Eight live terminals of a two-pole relay need an insulating carrier that sets them true to the magnet's frame; it works at 240 V AC under a dry cover with 32 × 32 mm inside. In mm from the relay's axis and the underside of the frame's foot (z 0), that foot is 9 wide and 1.5 thick, ends at y −0.8, and has 2.5 long M2.5 threads at y 2.6 and 9 for 6 mm screws with 0.5 washers from below. Terminal shanks of 3.2 × 0.8 pass at x ±9.8, y −12.2, −5.9 and 0.8, and at x ±10.8, y 10.6, held between z 1.4 and −4.4; they are soldered close below, and the front four are bent by hand to adjust the contacts, which meet at y −10.7 at rest and y −7.4 when pulled in, z 4.3; the works needs 100,000 a year.

Soldering irons work close to this block, so I press it from phenolic powder, which does not soften. Phenolic is brittle, so screws hold the block and no wall is under 1.2 mm.

The screws set the plate's thickness: 6 − 0.5 − 2.5 = 3 mm. Round the terminals it is thickened by 1.4 mm on each face, to give their shanks 5.8 mm of guidance. The slots are 3.3 × 0.9 mm. Their 0.1 mm of slack lets a contact 2.9 mm above the seat shift by 0.05 + 0.1 × 2.9 / 5.8 = 0.1 mm to either side before the terminal is fixed.

A three-sided nest, 9.1 mm wide inside, takes the frame's foot. It sets the foot square and stops it at y −0.8, so the distance from magnet to contacts does not depend on the screws' clearance.

Barriers 1.4 mm thick stand between the poles and toward the frame. They are 5.5 mm high and so rise above the contacts' centres. A ninth seat in the middle stays empty.

The part in CadQuery (millimetres):

```python
"""Contact block."""

from math import cos, radians, sin
import cadquery as cq

DRAFT = 0.7
PLAY, FIT = 0.2, 0.1  # where pieces move, and where they sit
PIN_CIRCLE = 17.45
PIN_NEAR = PIN_CIRCLE / 2 * sin(radians(22.5))
FRAME_BACK = 15.4
HINGE_Y = -3.5
IRON_T = 1.5
IRON_R = 1.2
FRAME_FOOT_W = 9
FRAME_FOOT_L = 13.5
FRAME_THREAD = 2.5
FRAME_SCREWS = (9, 2.6)
SWING = 3
POLE_X = 9.8
BLADE_T = 0.3
BLADE_SEAT = 4.5
CONTACT_ARM = 24.3
CONTACT_H = 1.1
CONTACT_GAP = 0.75
BLOCK_T = 3
BLOCK_W = 27.4
BLOCK_FRONT = -15
BLOCK_BACK = 14
SEAT_W, SEAT_L, SEAT_H = 5.8, 3.4, 1.4
BARRIER_X, BARRIER_T, BARRIER_L, BARRIER_H = 4.9, 1.4, 8, 5.5
MARK_D, MARK_Y = 2.6, -8.6
NEST_T, NEST_L = 1.3, 12.5
TERMINAL_T = 0.8
SHANK_W = 3.2
BLADE_MID = BLADE_SEAT + BLADE_T / 2
CONTACT_Y = HINGE_Y - BLADE_MID * cos(radians(SWING)) - CONTACT_ARM * sin(radians(SWING))
STACK = BLADE_T / 2 + 2 * CONTACT_H + TERMINAL_T / 2
CLOSED_AT, OPEN_AT = (POLE_X, CONTACT_Y - STACK), (POLE_X, CONTACT_Y + STACK + CONTACT_GAP)
COIL_AT, COMMON_AT = (POLE_X, OPEN_AT[1] + 2 * PIN_NEAR), (10.8, 10.6)
POLE_TERMINALS = [CLOSED_AT, OPEN_AT, COIL_AT, COMMON_AT]
TERMINALS = [(-x, y) for x, y in reversed(POLE_TERMINALS)] + POLE_TERMINALS  # in the order of the pins
LEG_ROOT = FRAME_BACK - IRON_T - IRON_R

seats = TERMINALS + [(0, CLOSED_AT[1])]  # the middle one stays empty
block = (
    cq.Workplane("XY", origin=(0, BLOCK_FRONT, -BLOCK_T))
    .box(BLOCK_W, BLOCK_BACK - BLOCK_FRONT, BLOCK_T, centered=(True, False, False))
    .edges("|Z")
    .fillet(1.5)
)
seat = cq.Sketch().rect(SEAT_W, SEAT_L).vertices().fillet(0.5)
pads = cq.Workplane("XY").pushPoints(seats).placeSketch(seat).extrude(SEAT_H, taper=2 * DRAFT)
block = block.union(pads).union(pads.mirror("XY").translate((0, 0, -BLOCK_T)))

# Barriers between the poles, and toward the frame
r, end = BARRIER_T / 2, BARRIER_L / 2
barriers = (
    cq.Workplane("XY", origin=(0, CONTACT_Y, 0))
    .moveTo(-BARRIER_X - r, end)
    .lineTo(-BARRIER_X - r, -end)
    .threePointArc((-BARRIER_X, -end - r), (-BARRIER_X + r, -end))
    .lineTo(-BARRIER_X + r, end - r)
    .lineTo(BARRIER_X - r, end - r)
    .lineTo(BARRIER_X - r, -end)
    .threePointArc((BARRIER_X, -end - r), (BARRIER_X + r, -end))
    .lineTo(BARRIER_X + r, end)
    .tangentArcPoint((BARRIER_X, end + r), relative=False)
    .lineTo(-BARRIER_X, end + r)
    .tangentArcPoint((-BARRIER_X - r, end), relative=False)
    .close()
    .extrude(BARRIER_H, taper=DRAFT)
)
block = block.union(barriers)

mark = cq.Workplane("XY").center(0, MARK_Y).circle(MARK_D / 2).extrude(-PLAY)  # ejector mark
block = block.cut(mark)

# A nest sets the frame's foot square to the fixed contacts and at its distance from them
inner = (FRAME_FOOT_W + FIT) / 2
outer = inner + NEST_T
nest = (
    cq.Workplane("XY", origin=(0, LEG_ROOT - FRAME_FOOT_L + NEST_L, 0))
    .polyline(
        [
            (-outer, 0),
            (-outer, -NEST_L - NEST_T),
            (outer, -NEST_L - NEST_T),
            (outer, 0),
            (inner, 0),
            (inner, -NEST_L),
            (-inner, -NEST_L),
            (-inner, 0),
        ]
    )
    .close()
    .extrude(IRON_T, taper=DRAFT)
)
block = block.union(nest)

slots = (
    cq.Workplane("XY")
    .pushPoints(seats)
    .rect(SHANK_W + FIT, TERMINAL_T + FIT)
    .extrude(2 * BLOCK_T, both=True)
)
screws = (
    cq.Workplane("XY")
    .pushPoints([(0, y) for y in FRAME_SCREWS])
    .circle(FRAME_THREAD / 2 + PLAY)
    .extrude(2 * BLOCK_T, both=True)
)
block = block.cut(slots).cut(screws)

result = block
```
